The forearm tube of a washdown robot has a hatch on top through which a motor is lifted out. Design its lid.

The opening is 250 x 120 mm with corner radii of 14. The machined flat round it is 286 x 156, and the crest of the tube stands about 5 mm above that flat. The lid should end level with the crest, so that dirt finds no ledge. A 1 mm rubber sheet seals the joint and is squeezed to 0.8. The casting is aluminium and can take M5 threads, 9 deep, anywhere on the flat; their places are yours to set. Inside there are 50 mbar of overpressure, outside a daily hose-down. The arm has to lift whatever this weighs. The tube is painted. 100 a year.

The level crest fixes the height: 0.8 of gasket and 4 of plate make 4.8 of the 5 mm. A plate that thin bends easily between its screws, so it gets twelve M5, nowhere more than 84 mm apart. The pressure itself adds only 250 x 120 x 0.005 = 150 N over all of them.

The outline is 284 x 154 with corners of 20, just inside the machined flat. This leaves a sealing land 17 mm wide all round. The screws along the sides sit in the middle of it, with 8.5 mm to each edge.

5052 aluminium saves weight out on the arm, resists the wash water and takes the tube's paint. The plate is flat, so it is laser-cut, holes included, then tumbled to break the edges and painted.

CAD program (CadQuery, mm):

```python
"""Extension cover."""

import cadquery as cq


def corners(u, v):
    return [(a * u, b * v) for a, b in ((1, 1), (-1, 1), (-1, -1), (1, -1))]


CLEARANCE = {3: 3.4, 4: 4.5, 5: 5.5, 6: 6.6, 8: 9, 10: 11, 12: 13.5, 16: 17.5, 20: 22}
MOTOR_HATCH_SIZE = (284, 154, 20)
MOTOR_HATCH_POINTS = corners(126, 67) + corners(42, 68.5) + corners(133.5, 24)
HATCH_THICK = 4

width, height, r = MOTOR_HATCH_SIZE

result = (
    cq.Workplane("XY")
    .box(width, height, HATCH_THICK, centered=(True, True, False))
    .edges("|Z")
    .fillet(r)
    .faces(">Z")
    .workplane(origin=(0, 0, 0))
    .pushPoints(MOTOR_HATCH_POINTS)
    .hole(CLEARANCE[5])
)
```
